Background: this piece swings about a robot wrist's bend axis (y) and holds the reducer that twists the tool. Origin at the wrist's centre, x toward the tool, mm.

- Twist reducer at x 166: pilot 134, 12 M6 on 146.
- Wrist body: bearing 60 × 85 × 13 at y 80–93, seal 80 across at y 68–76. Clear its barrel, 156 across, and 190 across beyond y −32.
- Three 64 mm gears at y 102–118, x 0, 60 and 120. The middle one turns on a 12 mm pin. The last one's shaft has bearings 35 across at y 53–63 and 84–94, and drives the reducer through mitre gears.
- Gear cover at y 125: eight M6.
- Driving cover at y −92: six M10 round x 128, two 12 mm dowels at x 119, z ±43.
- Bend drive peak 2,450 N·m; tool load 165 kg.
- Greased inside, rinsed outside. 100 a year.

The drive comes in on one side of the wrist and the gears run down the other, so the piece is a cheek and a leg joined by a round nose for the reducer.

The dowels alone can take the peak: they lie 126.5 mm from the axis, and 2,450 / (2 × 0.1265) is 9.7 kN each. The leg is solid for 25 mm behind the pad and then runs out into the nose's walls. It starts at x 106 and so clears the 190 mm flange by 11 mm, then flares out to the pad.

I use ductile iron, as the bearing seats and many of the threads sit in fairly thin walls. Sand casting gives the gear room and the hollow nose. Two printed segments part on the middle plane. The nose's hollow widens in a cone from x 104 to 153, which leaves 3 mm of iron at the tool side of the inner 35 mm seat's corner (x 137.5, y 53). With the cone 5 mm further from the tool, less than 0.1 mm would be left, and a core that sits 1 mm off would break through.

The gear room opens outward under its cover, so the gears go in from the side. The twist reducer's grease room gets a plug above and one below.

The part in build123d (millimetres):

```python
"""Fork."""

import math
from functools import cache
from typing import NamedTuple
from build123d import *

X, Y, Z = Vector(1, 0, 0), Vector(0, 1, 0), Vector(0, 0, 1)
PITCH = {3: 0.5, 4: 0.7, 5: 0.8, 6: 1, 8: 1.25, 10: 1.5, 12: 1.75, 16: 2, 20: 2.5}  # ISO 261 coarse
TAP_DRILL = {3: 2.5, 4: 3.3, 5: 4.2, 6: 5, 8: 6.8, 10: 8.5, 12: 10.2, 16: 14, 20: 17.5}
CLEARANCE = {3: 3.4, 4: 4.5, 5: 5.5, 6: 6.6, 8: 9, 10: 11, 12: 13.5, 16: 17.5, 20: 22}  # ISO 273 medium
COUNTERBORE = {6: 11, 8: 15, 10: 18, 12: 20, 16: 26, 20: 40}
STOCK = 4  # machining stock on castings
LEAD_IN = 0.5
SEAT_GRIP = 0.02  # N7, under an outer ring that is held from one side


def on(point, way):
    """The plane through a point that looks along way."""
    way = Vector(way)
    return Plane(point, x_dir=Y if abs(way.X) > 0.9 else X, z_dir=way)


def side_view(y):
    """The plane at y in which corners are given as (x, z); it looks along -Y."""
    return Plane((0, y, 0), x_dir=X, z_dir=-Y)


def circle_of(centre, way, d, angles):
    """Points on a circle of diameter d: a number of even steps from half a step, or the angles themselves."""
    if isinstance(angles, int):
        angles = [(k + 0.5) * 360 / angles for k in range(angles)]
    plane = on(centre, way)
    return [plane.from_local_coords((d / 2 * math.cos(math.radians(a)), d / 2 * math.sin(math.radians(a)), 0)) for a in angles]


def mirrored(corners):
    """A half outline, closed by its mirror image across the first axis."""
    return [*corners, *((u, -v, *r) for u, v, *r in reversed(corners) if v)]


def outline(corners, plane=Plane.XY):
    """A closed sketch through corners (u, v), or (u, v, radius) where it is rounded; a radius shrinks to what its two sides allow."""
    spots, count = [Vector(*c[:2]) for c in corners], len(corners)
    sides = [spots[(k + 1) % count] - spots[k] for k in range(count)]
    halves = [math.radians(sides[k - 1].get_angle(sides[k])) / 2 for k in range(count)]
    wish = [c[2] * math.tan(h) if len(c) > 2 else 0 for c, h in zip(corners, halves)]
    share = [min(1, sides[k].length / (wish[k] + wish[(k + 1) % count] or 1e-9)) for k in range(count)]
    setback = [wish[k] * min(share[k - 1], share[k]) for k in range(count)]
    with BuildSketch(plane) as sketch:
        with BuildLine():
            for k, (spot, side) in enumerate(zip(spots, sides)):
                way, onward = side.normalized(), (k + 1) % count
                if setback[k]:
                    before = sides[k - 1].normalized()
                    TangentArc(spot - before * setback[k], spot + way * setback[k], tangent=before)
                if side.length - setback[k] - setback[onward] > 1e-6:
                    Line(spot + way * setback[k], spots[onward] - way * setback[onward])
        make_face()
    return sketch.sketch


def oblong(u0, u1, v0, v1, radius=0):
    return [(u, v, radius) if radius else (u, v) for u, v in ((u0, v0), (u1, v0), (u1, v1), (u0, v1))]


def prism(corners, plane, height, taper=0, mode=Mode.ADD):
    """Extrudes an outline along its plane's normal, or against it if height is negative."""
    face = outline(corners, plane).face()
    way = plane.z_dir * math.copysign(1, height)
    face = face if face.normal_at().dot(way) > 0 else -face
    extrude(face, abs(height), dir=way, taper=taper, mode=mode)


def turn(profile, plane=Plane.XY, mode=Mode.ADD):
    """Revolves corners (radius, height) about the plane's normal."""
    revolve(outline(profile, Plane(plane.origin, x_dir=plane.x_dir, z_dir=-plane.y_dir)), Axis(plane.origin, plane.z_dir), mode=mode)


def ring(bore, d, z0, z1):
    return [(bore / 2, z0), (d / 2, z0), (d / 2, z1), (bore / 2, z1)]


def boss(point, way, d, height, edge=0, taper=3):
    """A drafted round boss that rises from a point."""
    top = (d / 2, height, edge) if edge else (d / 2, height)
    turn([(0, 0), (d / 2 + height * math.tan(math.radians(taper)), 0), top, (0, height)], on(point, way))


class Holes(NamedTuple):
    """Drilled holes whose mouths lie at points and open toward way; fit: reamed; sink: a counterbore (d, how far it reaches out)."""

    points: list
    way: Vector
    d: float
    depth: float
    pitch: float = 0
    through: bool = False
    fit: bool = False
    sink: tuple = None

    @property
    def drill(self):
        return (TAP_DRILL[self.d] if self.pitch == PITCH.get(self.d) else round(self.d - self.pitch, 1)) if self.pitch else self.d

    @property
    def drilled(self):
        return self.depth + (0 if self.through else 3 * self.pitch)

    def within(self, place):
        back = place.inverse()
        return self._replace(points=[(back * Pos(p)).position for p in self.points], way=(back * Pos(self.way)).position - back.position)

    def other_hand(self):
        return self._replace(points=[Vector(-p.X, p.Y, p.Z) for p in self.points], way=Vector(-self.way.X, self.way.Y, self.way.Z))

    def from_behind(self):
        return self._replace(points=[p - self.way * self.depth for p in self.points], way=-self.way)

    def threads(self):
        return [{"male": False, "d": self.d, "pitch": self.pitch, "from": p, "to": p - self.way * self.depth} for p in self.points]

    def cut(self):
        with BuildPart(mode=Mode.PRIVATE) as hole:
            steps = [(self.sink[0] / 2, self.sink[1]), (self.sink[0] / 2, 0), (self.d / 2, 0)] if self.sink else [(self.d / 2, 1)]
            steps.append((self.d / 2, -self.depth))
            if self.drilled > self.depth:
                steps += [(self.drill / 2, -self.depth), (self.drill / 2, -self.drilled)]
            turn([(0, steps[0][1]), *steps, (0, steps[-1][1])])
        add([on(p, self.way).location * hole.part.solid() for p in self.points], mode=Mode.SUBTRACT)


class Screws(NamedTuple):
    """A set of screws: their heads bear at seats and look toward way, and they clamp grip."""

    d: int
    length: int
    seats: list
    way: Vector
    grip: float

    def clear(self, sink=0, beyond=1):
        return Holes(self.seats, self.way, CLEARANCE[self.d], self.grip + beyond, through=True, sink=sink and (COUNTERBORE[self.d], sink))

    def tapped(self, through=0):
        mouths = [p - self.way * self.grip for p in self.seats]
        return Holes(mouths, self.way, self.d, through or math.ceil(self.length - self.grip + 2 * PITCH[self.d]), PITCH[self.d], bool(through))

    def below(self, depth):
        """The clearance holes of a further piece in the stack, which begins so far under the heads."""
        return Holes([p - self.way * depth for p in self.seats], self.way, CLEARANCE[self.d], self.grip - depth, through=True)

    def places(self, *frames):
        return [frame * on(p, self.way).location for frame in frames for p in self.seats]

    def washers(self, frame, thick):
        return [place * Pos(0, 0, -thick) for place in self.places(frame)]

    def nuts(self, *frames):
        return [frame * on(p - self.way * self.grip, -self.way).location for frame in frames for p in self.seats]


class Dowel(NamedTuple):
    """An ISO 2338 pin, twice as long as thick, that clocks two pieces. It is pressed into the one whose face looks along way."""

    at: Vector
    way: Vector
    d: int

    @property
    def seat(self):
        return Holes([self.at], self.way, self.d, self.d + 2, fit=True)

    @property
    def mate(self):
        return self.seat._replace(way=-self.way)

    @property
    def place(self):
        return on(self.at - self.way * self.d, self.way).location


def zero_hole(point, way, d=6, depth=7, through=False):
    """A reamed hole for mastering. At an axis's zero one pin passes through both of its holes (axes 1 to 3), or a gauge's two pins drop into them (axes 4 to 6)."""
    return Holes([Vector(point)], way, d, depth, through=through, fit=True)


class Facing(NamedTuple):
    """A machined face at a point: round (size is its diameter) or oblong (size is a pair); hole is what is open in its middle."""

    at: Vector
    way: Vector
    size: object
    hole: float = 0
    stock: float = STOCK

    def cut(self):
        if isinstance(self.size, tuple):
            w, h = (v / 2 for v in self.size)
            prism(oblong(-w, w, -h, h, 25 if self.hole else 0), on(self.at, self.way), self.stock + 1, mode=Mode.SUBTRACT)
        else:
            turn(ring(0, self.size, 0, self.stock + 1), on(self.at, self.way), Mode.SUBTRACT)


class Bore(NamedTuple):
    """A stepped bore with a lead-in: steps of (diameter, depth from the mouth); cored is the hole that the casting has."""

    at: Vector
    way: Vector
    steps: list
    cored: float = 0

    def cut(self):
        r = self.steps[0][0] / 2
        corners, top = [(0, 1), (r + LEAD_IN + 1, 1)], -LEAD_IN
        for d, depth in self.steps:
            corners += [(d / 2, top), (d / 2, -depth)]
            top = -depth
        turn([*corners, (0, top)], on(self.at, self.way), Mode.SUBTRACT)


class Groove(NamedTuple):
    """A circlip or O-ring groove of diameter d in a shaft or bore of diameter land; it runs from a point along way."""

    at: Vector
    way: Vector
    land: float
    d: float
    width: float

    def cut(self):
        near = self.land + math.copysign(1, self.land - self.d)
        turn(ring(min(near, self.d), max(near, self.d), 0, self.width), on(self.at, self.way), Mode.SUBTRACT)


def machine(*features):
    for feature in features:
        feature.cut()


class Reducer(NamedTuple):
    """A two-stage cycloidal reducer. Its case bears on z = 0, and its carrier's output face lies at z = out. It has a second seal where no housing shuts its back."""

    pilot: int
    spigot: int
    flange: int
    thick: int
    body: int
    length: int
    carrier: int
    back: int
    out: int
    ratio: float
    back_seal: bool = False

    @property
    def race(self):
        """Side of the square section that each of the two main bearings takes."""
        return min(self.pilot - self.carrier, self.body - self.carrier) / 2 - 3

    @property
    def bearings(self):
        return [self.back + 2 + self.race * self.back_seal, self.length - 2 * self.race - 2]

    @property
    def seals(self):
        """Their lips look toward the grease."""
        return [on(Z * (self.length - 1), -Z).location, *[Pos(0, 0, self.back + 1)] * self.back_seal]


TWIST_REDUCER = Reducer(134, 16, 160, 14, 134, 37, 114, -10, 42, 57)  # size 50; the tool flange's rim runs 2 clear of its case


def grease_port(points, way, wall, sink=0):
    return Holes([Vector(p) for p in points], way, 10, wall, 1, through=True, sink=sink and (COUNTERBORE[10], sink))


BORE_CLIPS = {35: (37, 1.5, 3.4), 47: (49.5, 1.75, 4.4), 62: (65, 2, 5), 80: (83.5, 2.5, 6)}  # DIN 472
CLIP_GROOVE = {1: 1.3, 1.2: 1.3, 1.5: 1.85, 1.75: 1.85, 2: 2.15, 2.5: 3}  # the shop's grooving blades


def bore_groove(d, point, way=Z):
    return Groove(Vector(point), way, d, BORE_CLIPS[d][0], CLIP_GROOVE[BORE_CLIPS[d][1]])


BARREL_FLOOR = 50
CROSS_BEARINGS = (53, 84)
CROSS_MOUTH = 98


def cross_bore(x):
    """The seat of a cross shaft's two bearings, and the groove of their circlip."""
    mouth = Vector(x, CROSS_MOUTH, 0)
    return [Bore(mouth, Y, [(35 - SEAT_GRIP, CROSS_MOUTH - CROSS_BEARINGS[0]), (30, CROSS_MOUTH - BARREL_FLOOR + 1)]), bore_groove(35, (x, CROSS_BEARINGS[1] + 10, 0), Y)]


IDLER_X, CROSS_X, TWIST_FACE = 60, 120, 166
CHEEK_IN, CHEEK_FLOOR, CHEEK_OUT, COVER_OUT = 65, 99, 125, 140
CHEEK_OUTLINE = mirrored([(170, 50, 22), (40, 82, 160), (-76, 82, 40)])  # (x, z)
CHEEK_ROOM = mirrored([(158, 38, 36), (30, 52, 60), (-50, 52, 46)])
SIDE_BEARING, PAD_Y, NOSE_ROOM = 80, -92, TWIST_REDUCER.pilot - 2 * STOCK
ROUND_COVER_OUT = -144
TWIST_CASE_SCREWS = Screws(6, 25, circle_of(X * (TWIST_FACE + TWIST_REDUCER.thick), X, 146, 12), X, TWIST_REDUCER.thick)
FLAT_COVER_SCREWS = Screws(6, 20, [Vector(x, COVER_OUT - 7, z) for x, z in mirrored([(152, 40), (88, 58), (18, 70), (-56, 60)])], Y, COVER_OUT - 7 - CHEEK_OUT)
TAIL_SCREWS = Screws(10, 55, [Vector(x, ROUND_COVER_OUT + 11, z) for x, z in mirrored([(139, 11), (139, 33), (117, 24)])], -Y, PAD_Y - ROUND_COVER_OUT - 11)
TAIL_DOWELS = [Dowel(Vector(119, PAD_Y, z), -Y, 12) for z in (-43, 43)]
PAD_AT, PAD_FACE, PAD_FLARE = Vector(128, PAD_Y, 0), (60, 130), (-64, -40)
FORK_LEG, PAD_OUTLINE = oblong(106, 150, -42, 42, 10), [(106, -64, 10), (150, -42, 10), (150, 42, 10), (106, 64, 10)]
NOSE_PORTS = [grease_port([Vector(CROSS_X, 40, 0) + way * 46], way, 17) for way in (Z, -Z)]  # the twist reducer's inlet and outlet
FORK_JIG = [*NOSE_PORTS, zero_hole((TWIST_FACE - 7, 0, 81), Z)]
IDLER_SEAT = Holes([Vector(IDLER_X, CHEEK_FLOOR, 0)], Y, 12, 20, fit=True)
FORK_CUTS = [Facing(Vector(46, CHEEK_OUT, 0), Y, (262, 176)), FLAT_COVER_SCREWS.tapped(), *cross_bore(CROSS_X), IDLER_SEAT,
             Bore(Y * CHEEK_FLOOR, Y, [(85 - SEAT_GRIP, CHEEK_FLOOR - SIDE_BEARING), (80, CHEEK_FLOOR - CHEEK_IN + 1)], 72),
             Facing(X * TWIST_FACE, X, 170, NOSE_ROOM), Bore(X * TWIST_FACE, X, [(TWIST_REDUCER.pilot, 18)], NOSE_ROOM), TWIST_CASE_SCREWS.tapped(),
             Facing(PAD_AT, -Y, PAD_FACE), TAIL_SCREWS.tapped(), *(dowel.seat for dowel in TAIL_DOWELS)]


@cache
def fork_body():
    with BuildPart() as fork:
        prism(CHEEK_OUTLINE, side_view(CHEEK_OUT + STOCK), CHEEK_OUT + STOCK - 88, 1)
        turn([(0, CHEEK_IN), (62, CHEEK_IN, 6), (72, 92), (0, 92)], on((0, 0, 0), Y))
        prism([(20, -30), (20, 30), (104, 46), (162, 46, 10), (162, -46, 10), (104, -46)], side_view(92), 92 - CHEEK_IN - 2)
        turn([(0, -4), (38, -4, 12), (38, 80), (0, 80)], on(X * CROSS_X, Y))
        turn([(0, 85), (14, 85, 8), (80, 148, 10), (81, TWIST_FACE + STOCK), (0, TWIST_FACE + STOCK)], on((0, 0, 0), X))
        prism(FORK_LEG, side_view(PAD_FLARE[1]), PAD_FLARE[1] - 84)
        loft([outline(corners, side_view(y)).face() for corners, y in zip((PAD_OUTLINE, FORK_LEG), PAD_FLARE)], ruled=True)
        prism(PAD_OUTLINE, side_view(PAD_FLARE[0]), PAD_FLARE[0] - PAD_Y + STOCK)
        for port in NOSE_PORTS:
            boss(port.points[0] - port.way * 14, port.way, 20, 14)
    return fork.part


@cache
def fork_rooms():
    with BuildPart() as cheek:
        prism(CHEEK_ROOM, side_view(CHEEK_FLOOR), CHEEK_FLOOR - CHEEK_OUT - 40)
        turn(ring(0, 72, CHEEK_IN - 30, CHEEK_FLOOR + 1), on((0, 0, 0), Y))
    with BuildPart() as nose:
        turn([(0, 104), (16, 104), (NOSE_ROOM / 2, 153, 6), (NOSE_ROOM / 2, TWIST_FACE + 50), (0, TWIST_FACE + 50)], on((0, 0, 0), X))  # the cone stays 3 clear of the inner cross bearing's seat
        turn([(0, 6), (30, 6, 4), (30, BARREL_FLOOR), (0, BARREL_FLOOR)], on(X * CROSS_X, Y))
        prism(oblong(CROSS_X, 150, -30, 30), side_view(BARREL_FLOOR - 4), BARREL_FLOOR - 14)
    return [cheek.part, nose.part]


with BuildPart() as fork:
    add(fork_body())
    add(fork_rooms(), mode=Mode.SUBTRACT)
    machine(*FORK_CUTS, *FORK_JIG)

result = fork.part
```
